- Holds a cable clamp where a robot's harness leaves its hollow waist. The bundle must stand on the turning axis, so that it only twists.
- Datum: the turning axis and the flat top of the turning frame.
- In the frame: two M6 threads, 38 apart. The point midway between them is 80 mm from the axis, and their line is square to that radius.
- The clamp's foot is 22 high and 50 wide, with two M6 inserts 38 apart. Its bore lies 59 mm from the foot, and the bundle runs upright through it.
- A fixed tube, 110 across, ends 2 mm above the frame's top and must not be touched.
- Load: 100 N along the bundle.
- Dust, some oil. 200 a year.

The clamp's bore must lie on the axis, so its foot has to stand 59 mm away from it, 21 inward of the screws. A simple angle does this: one laser-cut blank of 3 mm steel, bent once and zinc plated.

The foot runs 12 mm outward past its screws. The upright rises to 54, with the clamp's holes at 42, so the clamp's lower edge is 31 above the frame. The upright itself passes the fixed tube with 4 mm to spare. All four holes are 6.6 mm and 38 apart; the width of 56 covers the clamp's 50.

A pull of 100 N, 80 mm from the screws, bends the foot by 8 N m. Less the two holes, 42.8 mm of width remain, or 64 mm³ of section modulus: 125 MPa, about half the yield of S235. The bend's inner radius equals the thickness.

The model, in CadQuery:

```python
"""Waist cable bracket. The origin lies on the frame's top, midway between its two threads; z points up, and +x to the turning axis, 80 mm away."""

import cadquery as cq

CLEAR = {3: 3.4, 4: 4.5, 5: 5.5, 6: 6.6, 8: 9, 10: 11, 12: 13.5, 16: 17.5, 20: 22, 24: 26}
CLAMP_SCREWS = 38
BRACKET_T = 3
BRACKET_W = 56
BRACKET_X = 21
WAIST_CLAMP_H = 42
BOTH = (1, -1)

PAIR = [(0, s * CLAMP_SCREWS / 2) for s in BOTH]
BRACKET_EDGE = 12
height = WAIST_CLAMP_H

t, x, top = BRACKET_T, BRACKET_X, height + BRACKET_EDGE
bracket = (
    cq.Workplane("XZ")
    .moveTo(-BRACKET_EDGE, 0)
    .lineTo(x - 2 * t, 0)
    .tangentArcPoint((x, 2 * t), relative=False)
    .lineTo(x, top)
    .lineTo(x - t, top)
    .lineTo(x - t, 2 * t)
    .tangentArcPoint((x - 2 * t, t), relative=False)
    .lineTo(-BRACKET_EDGE, t)
    .close()
    .extrude(BRACKET_W / 2, both=True)
)
frame_holes = cq.Workplane("XY").pushPoints(PAIR).circle(CLEAR[6] / 2).extrude(1.5 * t, both=True)
clamp_holes = (
    cq.Workplane("YZ", origin=(x, 0, height))
    .pushPoints([(y, 0) for _, y in PAIR])
    .circle(CLEAR[6] / 2)
    .extrude(1.5 * t, both=True)
)

result = bracket.cut(frame_holes).cut(clamp_holes)
```
